- Job: give a cooled cap a light, springy rest on the hot jet stack beneath it, passing as little heat as possible. The cap otherwise hangs from one bolt at its side.
- Datum: the cap's flat top face and its axis.
- Rest: a screw head on the axis, 8 mm across with a rounded edge, its top 11.6 mm above the face when cold. The spring should just touch it then.
- The stack grows 1.4 mm when hot and the cap's mount follows by about 0.4 mm, so the head rises about 1 mm against the cap.
- Fixing point: a collar on the cap, 18 mm across and 7.5 mm high, with an M3 thread in its side, 4 mm up.
- Ceiling: the valve face, 15 mm above the datum, also when hot.
- Head up to 240 °C, cap 40 °C or warmer, in high vacuum.
- Quantity: 300 a year.

A hot part pushes this spring up by 1 mm, and a cold part holds it. Both call for thin metal. I use 0.2 mm stainless spring steel, laser-cut and bent once to a right angle. At 0.4 mm it would push eight times as hard.

Thin stainless also holds back heat. Across an 18 mm width the section is 3.6 mm², which passes at most about 1.2 W (16 W/mK × 3.6 mm² × 200 K / 10 mm).

The leg stands against the collar, with a 3.4 mm hole 7.6 mm below the leaf for the M3 screw. It ends 0.2 mm above the cap. The leaf is 14 mm long and spans the whole screw head. The bend has 2 mm inside radius.

The tip needs watching. The head lifts the leaf about 6 mm from the bend, so the tip rises further than the head. There are 3.2 mm below the valve face. The leaf also curves on its way to the head and leaves it at a slope of about 0.19. That would take the tip of an 18 mm leaf up by 3.2 mm (1 mm + 0.19 × 11.7 mm), with no gap left. At 14 mm the tip rises about 2.5 mm (1 mm + 0.19 × 7.7 mm), which leaves 0.7 mm. This must still be tried hot.

The part in CadQuery (millimetres):

```python
"""Leaf spring, Z up. The origin is where the leaf's underside meets the collar's side:
11.6 mm above the cap's top face and 9 mm from its axis, which lies toward -X."""

import cadquery as cq

CLEAR = {3: 3.4, 4: 4.5, 5: 5.5, 6: 6.4, 10: 11}  # clearance holes
CENTRE_TOP = 408
JET_PLUG_H = 10
HUB_H = 2
JAM_NUT_H = 3
JET_CAP_CROWN = 13.5
JET_CAP_Z = CENTRE_TOP + JET_PLUG_H + HUB_H + JAM_NUT_H + JET_CAP_CROWN  # top of the hot jet stack, under the standoff that carries the screw
STANDOFF_L = 15
STANDOFF_HEAD = 3.1
COLD_Z = 441.5
COLD_T = 1.5
SPRING_SCREW_UP = 4
SPRING_W = 18
SPRING_T = 0.2
SPRING_LEAF = 14  # spans the screw head, yet its tip stays under the valve face when hot
SPRING_LEG = 11.4
SPRING_BEND = 2
SPRING_Z = JET_CAP_Z + STANDOFF_L + STANDOFF_HEAD  # top of the screw head, where the leaf's underside rests
SPRING_SCREW_Z = COLD_Z + COLD_T + SPRING_SCREW_UP

spring = (
    cq.Workplane("XZ")
    .moveTo(0, -SPRING_LEG)
    .lineTo(0, -SPRING_BEND)
    .tangentArcPoint((-SPRING_BEND, 0), relative=False)
    .lineTo(-SPRING_LEAF, 0)
    .lineTo(-SPRING_LEAF, SPRING_T)
    .lineTo(-SPRING_BEND, SPRING_T)
    .tangentArcPoint((SPRING_T, -SPRING_BEND), relative=False)
    .lineTo(SPRING_T, -SPRING_LEG)
    .close()
    .extrude(SPRING_W / 2, both=True)
)

screw_hole = (
    cq.Workplane("YZ", origin=(0, 0, SPRING_SCREW_Z - SPRING_Z))
    .circle(CLEAR[3] / 2)
    .extrude(2 * SPRING_T, both=True)
)

result = spring.cut(screw_hole)
```
